The cabinet floor of a coffee kiosk, a 3 mm steel sheet, lies on two parallel steel base members 50 mm high, whose facing sides are 1,284 mm apart. This part ties the two together and carries the floor between them, level with their tops, at five stations 442.5 mm apart; a full refrigerator or water bottles can put 1 kN on the middle of one. The ground is 17 mm below the members, the floor gets mopped, and 300 are needed a year.

The part is a beam 1,284 mm long that must finish level with members 50 high. I take 50 × 50 × 3 hollow section in S235, sawn square at both ends and welded between the members. Top and bottom then line up without packing, and no holes are needed.

With 1 kN in the middle, the moment is 1,000 × 1,284 / 4 = 321 N m. The section modulus is 7,900 mm³, so the stress is 41 MPa, and the sag is about 1 mm. A 30 × 30 × 3 section would sag more than 5 mm and would have to be packed up to the floor. The tube is powder coated together with the welded frame, which protects it from mop water.

CAD program (build123d, mm):

```python
"""Base cross."""

from functools import cache
from build123d import *

CUT = Mode.SUBTRACT
TUBE_WALL = 3
TUBE_R = 5
BASE_TUBE = 50
BASE_Y = 692


def outline(points, plane=Plane.XY):
    """A polygon; a third number rounds that corner."""
    with BuildSketch(plane) as sketch:
        Polygon(*[p[:2] for p in points], align=None)
        for p in points:
            if len(p) > 2 and p[2]:
                fillet(sketch.vertices().sort_by_distance((*p[:2], 0))[0], p[2])
    return sketch.sketch


def rectangle(x0, x1, y0, y1, r=0):
    return [(x0, y0, r), (x1, y0, r), (x1, y1, r), (x0, y1, r)]


def centred(w, h, r=0, at=(0, 0)):
    return rectangle(at[0] - w / 2, at[0] + w / 2, at[1] - h / 2, at[1] + h / 2, r)


def prism(points, a, b, plane=Plane.XY, mode=Mode.ADD):
    extrude(outline(points, plane.offset(a)), b - a, dir=plane.z_dir, mode=mode)


def tube(length, w, h, wall=TUBE_WALL):
    """Steel hollow section along x."""
    prism(centred(w, h, TUBE_R + wall - TUBE_WALL), -length / 2, length / 2, Plane.YZ)
    prism(centred(w - 2 * wall, h - 2 * wall, TUBE_R - TUBE_WALL), -length / 2, length / 2, Plane.YZ, CUT)


BASE_CROSS_L = 2 * (BASE_Y - BASE_TUBE)


@cache
def make_base_cross():
    with BuildPart() as part:
        tube(BASE_CROSS_L, BASE_TUBE, BASE_TUBE)
    return part.part


result = make_base_cross()
```
